This frame holds the hand winch that lifts a press's table: 800 N on one rope. Measure from the drum's axis, which runs front to rear, and from the press's middle plane.

- Columns: facing sides 198 mm apart, reaching 46 inboard and 44 outboard.
- Drum: 76 across, on a fixed axle 100 long with M10 threads in its ends. The rope drops 31 inboard.
- Worm: axis across the press, 44.1 up and 35 behind the middle plane. Thrust 800 x 31/32.1 = 773 N. Its 12 mm journal runs outboard to a crank that turns from 46 outboard.
- Two worm bearings, 27 inboard and outboard, with soles 15 behind the worm's axis. Each has two M5 screws, 7 above and below it.
- The worm goes in last, bearings fitted.
- A guard closes the inboard side: M4 screws 65 either side of the middle, 8 up.
- The table passes 47 inboard.

600 a year; greasy, dusty.

One folded hat section does the work of several brackets. Its two cheeks, 100.7 ± 0.3 mm apart inside, take the drum's axle between them, with 10.5 mm holes for the M10 bolts. Cheeks 100 mm apart would leave the 100 mm axle no room: with 0.1 mm of powder on each cheek it is 0.2 mm too long to go in. Coated, the wider fold leaves the axle 0.2 to 0.8 mm of room, and the bolts then draw the cheeks onto it. The rear cheek is also the seat for both worm bearings, so drum and worm are located by the same piece. The flanges reach out to the columns, are welded there, and carry the guard on two tapped M4 holes.

The back closes the outboard side, 2 mm from the drum's rim and 2 mm short of the crank. A 16 mm slot in it, open at the top, lets the worm drop in with its bearings on and leaves 2 mm round the journal.

It is laser-cut from 4 mm S235, which folds and welds easily, with four bends of 4 mm inside radius. The section runs from 40 mm below the drum's axis to 57 above; the cheeks stand 9 mm further out at both ends. Powder coat follows welding.

The model, in OpenSCAD:

```openscad
// Winch frame. A hat section about the drum's axis.

$fn = 96;

POST_X = 430;
POST_W = 90;
POST_T = 15;
POST_OUT = POST_X + POST_W / 2;
FACE_Y = 114;
INNER_Y = FACE_Y - POST_T;
RACK_X = -390;
WINCH_X = -431;
WINCH_Z = 1300;
WINCH_DOWN = 40;
WINCH_UP = 57;
WINCH_HALF = 50.35;  // the coated cheeks still clear the axle, 100 long
WINCH_T = 4;
CHEEK_W = 66;
CHEEK_RISE = 9;
GUARD_SCREW = [65, 8];
WORM_MODULE = 2;
WHEEL_TEETH = 32;
WORM_D = 24;
WORM_Y = 35;
LEAD_ANGLE = asin(WORM_MODULE / WORM_D);
WORM_LEAD = PI * WORM_MODULE / cos(LEAD_ANGLE);
WHEEL_R = WHEEL_TEETH * WORM_LEAD / (2 * PI);
WORM_Z = WINCH_Z + WHEEL_R + WORM_D / 2;
JOURNAL_D = 12;
WORM_BEARING_X = 27;
WORM_SCREW = 7;
SIDES = [-1, 1];
// Rotations that turn +z to the right and to the rear
RIGHT = [0, 90, 0];
REAR = [-90, 0, 0];
eps = 0.01;

flange = RACK_X - WINCH_X;
back = -POST_OUT + WINCH_T / 2 - WINCH_X;
cheek = WINCH_HALF + WINCH_T / 2;
worm = WORM_Z - WINCH_Z;
bend = WINCH_T * 3 / 2;  // radius of the sheet's middle line

function arc(centre, r, from, to, steps = 24) =
    [for (i = [0 : steps])
        let (a = from + (to - from) * i / steps)
        centre + r * [cos(a), sin(a)]];

// One face of the sheet, at an offset from its middle line.
function face(off) = concat(
    [[flange + off, -INNER_Y]],
    arc([flange - bend, -cheek - bend], bend + off, 0, 90),
    arc([back + bend, -cheek + bend], bend - off, 270, 180),
    arc([back + bend, cheek - bend], bend - off, 180, 90),
    arc([flange - bend, cheek + bend], bend + off, -90, 0),
    [[flange + off, INNER_Y]]
);

// The section of the sheet, with an inside radius of its thickness at each bend.
module folded() {
    inside = face(WINCH_T / 2);
    outside = face(-WINCH_T / 2);
    polygon(concat(inside, [for (i = [len(outside) - 1 : -1 : 0]) outside[i]]));
}

module slot(start, end, width) {
    hull()
        for (p = [start, end])
            translate(p) circle(d = width);
}

module oblong(xs, ys, radius) {
    offset(r = radius)
        translate([xs[0] + radius, ys[0] + radius])
            square([xs[1] - xs[0] - 2 * radius, ys[1] - ys[0] - 2 * radius]);
}

module bore(d, depth, at, way) {
    translate(at) rotate(way) translate([0, 0, -eps])
        cylinder(d = d, h = depth + 2 * eps);
}

difference() {
    union() {
        translate([0, 0, -WINCH_DOWN])
            linear_extrude(WINCH_DOWN + WINCH_UP) folded();
        for (side = SIDES)
            translate([0, side * cheek, 0]) rotate([90, 0, 0])
                linear_extrude(WINCH_T, center = true)
                    oblong([-CHEEK_W / 2, CHEEK_W / 2],
                           [-WINCH_DOWN - CHEEK_RISE, WINCH_UP + CHEEK_RISE], 25);
    }
    for (side = SIDES) {
        bore(4, WINCH_T, [flange - WINCH_T / 2, side * GUARD_SCREW[0], GUARD_SCREW[1]], RIGHT);
        for (x = [-WORM_BEARING_X, WORM_BEARING_X])
            bore(5.5, WINCH_T, [x, WINCH_HALF, worm + side * WORM_SCREW], REAR);
    }
    translate([back, 0, 0]) rotate([90, 0, 90])
        linear_extrude(2 * WINCH_T, center = true)
            slot([WORM_Y, worm], [WORM_Y, worm + 20], JOURNAL_D + 4);
    bore(10.5, 2 * INNER_Y, [0, -INNER_Y, 0], REAR);
}
```
